The track's gear reducer stands upright on a flat steel shelf and has to slide square to the track, so that its pinion can be set into the rack. Design the part that carries it. Datum is the reducer's axis.

The reducer has a 142 mm square flange, a spigot 130 mm in diameter and 15 long, and four M10 threads on a 165 mm circle at 45°. Its motor, higher up, is 180 mm square. Posts rise from the shelf with inner faces 128 mm from the axis, each way along the track. Movement needed: 3 mm towards the rack, 12 mm away from it.

The pinion's 12.8 kN acts along the track, 47.7 mm off the axis, and 4.9 kN pushes it out of mesh; separate screws back up that push. Sixty a year, and the clamping must be reachable with the motor on.

The spigot fixes the reducer's position, so bore and seat come first: 130 H7, cut with the top face in one set-up and then ground, with a 0.8 mm lead-in. The plate is S235, 20 mm thick, which keeps the 15 mm spigot off the shelf.

The underside has to slide, so the four M10 screws come from below with heads sunk 11 mm.

Clamping uses four M12 screws at ±45 and ±105 mm. At 105 their heads clear the motor by 6 mm and can be reached from above. The plate's 250 mm length fits between the posts with 3 mm each side. Slots 28 mm long allow the travel with 1 mm spare. At 35 kN and 0.15 friction each screw holds 5.2 kN. The pinion's push and its twist about the axis ask 3.4 + 1.3 = 4.7 kN of the worst one.

Width is 146 mm, which leaves 8 mm beside the bore and just under 6 mm beside the sunk heads.

CAD program (CadQuery, mm):

```python
"""Drive plate."""

import math
import cadquery as cq

RETREAT = 12
ADVANCE = 3
DRIVE_W, DRIVE_L, DRIVE_T, DRIVE_R, DRIVE_SLOTS = 146, 250, 20, 10, (90, 210)  # slotted drive plate, M12
DRIVE_SLOT_L = 12 + RETREAT + ADVANCE + 1
REDUCER_SPIGOT = 130
REDUCER_PCD = 165
CLEAR = {4: 4.5, 5: 5.5, 6: 6.6, 8: 9, 10: 11, 12: 13.5, 16: 17.5, 20: 22, 24: 26}
COUNTERBORE = {8: 15, 10: 18, 12: 20}


def ring(diameter, count, start=0):
    """Points on a pitch circle."""
    return [(diameter / 2 * math.cos(a), diameter / 2 * math.sin(a)) for a in (math.radians(start + 360 * k / count) for k in range(count))]


def corners(across, along, at=(0, 0)):
    """The four points of a rectangular pattern."""
    return [(at[0] + i * across / 2, at[1] + j * along / 2) for i in (-1, 1) for j in (-1, 1)]


REDUCER_SCREWS = ring(REDUCER_PCD, 4, 45)
SLOT_CENTRES = corners(*DRIVE_SLOTS, ((DRIVE_SLOT_L - 12) / 2 - ADVANCE, 0))
SINK_10 = 11
LEAD_IN = 0.8

result = (
    cq.Workplane("XY")
    .box(DRIVE_W, DRIVE_L, DRIVE_T, centered=(True, True, False))
    .edges("|Z")
    .fillet(DRIVE_R)
    .faces(">Z")
    .workplane(origin=(0, 0, 0))
    .pushPoints(SLOT_CENTRES)
    .slot2D(DRIVE_SLOT_L, CLEAR[12])
    .cutThruAll()
    .faces(">Z")
    .workplane(origin=(0, 0, 0))
    .hole(REDUCER_SPIGOT)  # H7
    .faces(">Z")
    .edges(cq.selectors.RadiusNthSelector(-1))
    .chamfer(LEAD_IN)
    .faces("<Z")
    .workplane(origin=(0, 0, 0))
    .pushPoints(REDUCER_SCREWS)
    .cboreHole(CLEAR[10], COUNTERBORE[10], SINK_10)
)
```
